At the front of a crawling robot, a board carries two lever switches that feel obstacles, and links them to a 10-way ribbon. On spacers 5 mm long and 6 mm wide, it mounts on a face 52 mm square with M3 holes on a 30 mm square; positions are from its centre, seen from the front. The switches, each 27.7 mm wide and 10.2 mm high, are stacked with the pair's middle 3 mm left and 6 mm below, their backs 7.2 mm in front of the board. Two supports under them have tenons 4.2 mm high and 3 mm thick, 10 mm to each side of the pair's middle. A 2.4 mm cable tie runs through the board round the switches' rear tabs, which together are 16.5 mm high. Ribbon header, resistors and wires have leads up to 0.64 mm square. It takes knocks in class. Thirty a year.

This board is structure as much as circuit, so it is 1.6 mm FR4, 47.3 × 46 mm. Only three corners have screw holes: the lower switch covers the fourth, at lower left, where no driver could reach.

Four slots take the mechanical load. Two of 3.4 × 5.4 mm, 10 mm to each side of the pair's middle, receive the supports' tenons with room for glue. Two of 5.4 × 3.4 mm, above and below the tabs, pass the cable tie. A knock on a lever then goes into supports and tie, not only into soldered tabs.

The rest is a grid of 1.0 mm holes at 2.54 mm pitch, 17 columns by 18 rows, left out round screws and slots. It takes the header's pins, the resistors and the wires without a special pattern for each, and students can add a sensor of their own. Solder does not grip bare FR4, so each hole of the grid is plated through, to a finished 1.0 mm, and has a copper pad 1.9 mm wide on both faces. The header's pins, 0.91 mm across their corners, still pass, and 0.64 mm stays free between neighbouring pads. Screw holes and slots are left unplated. The model leaves out the copper, which is only hundredths of a millimetre thick. At 30 a year the board is drilled, plated, etched and routed without tooling of its own.

The model, in CadQuery:

```python
"""Head board."""

from math import hypot
import cadquery as cq

BOLT_SQUARE, M3_HOLE = 30, 3.2  # the mounting face's square of holes, and the clearance hole for M3
CORNERS = [(x * BOLT_SQUARE / 2, y * BOLT_SQUARE / 2) for x, y in ((-1, 1), (1, 1), (1, -1), (-1, -1))]
PITCH = 2.54
PCB = 1.6
PIN_HOLE = 1  # finished size: plated through, with a 1.9 mm copper pad on both faces; screw holes and slots stay unplated
PERF_LEFT, PERF_RIGHT, PERF_H, PERF_R = -24.3, 23, 46, 1
PERF_SCREWS = CORNERS[:3]  # the lower switch covers the fourth corner
PERF_COLUMNS, PERF_ROWS = range(-9, 8), range(-9, 9)
TIE_SLOT, TIE_SLOTS = (5.4, 3.4), [(-3.8, 3.2), (-3.8, -14.6)]


def hole(column, row):
    """A hole of the perfboard's grid."""
    return column * PITCH, (row + 0.5) * PITCH


PAIR_AT = (-3, -6)
REST_X = 10
REST_SLOT, REST_SLOTS = (3.4, 5.4), [(PAIR_AT[0] + side * REST_X, PAIR_AT[1]) for side in (1, -1)]
HEAD_SLOTS = [(spot, TIE_SLOT) for spot in TIE_SLOTS] + [(spot, REST_SLOT) for spot in REST_SLOTS]


def perf_holes():
    """The grid, less the holes that the screws and the slots take."""
    clear = lambda x, y: all(hypot(x - a, y - b) > 4.55 for a, b in PERF_SCREWS) and all(abs(x - a) > w / 2 + 1.3 or abs(y - b) > h / 2 + 1.3 for (a, b), (w, h) in HEAD_SLOTS)
    return [hole(c, r) for c in PERF_COLUMNS for r in PERF_ROWS if clear(*hole(c, r))]


def rounded_plate(width, height, radius, x, y):
    """A plate of the board's thickness with rounded corners, centred on x, y."""
    return (
        cq.Workplane("XY")
        .box(width, height, PCB, centered=(True, True, False))
        .edges("|Z")
        .fillet(radius)
        .translate((x, y, 0))
    )


board = rounded_plate(PERF_RIGHT - PERF_LEFT, PERF_H, PERF_R, (PERF_LEFT + PERF_RIGHT) / 2, 0)
for spot, size in HEAD_SLOTS:
    board = board.cut(rounded_plate(*size, 1, *spot))
board = board.cut(cq.Workplane("XY").pushPoints(PERF_SCREWS).circle(M3_HOLE / 2).extrude(PCB))
board = board.cut(cq.Workplane("XY").pushPoints(perf_holes()).circle(PIN_HOLE / 2).extrude(PCB))

result = board
```
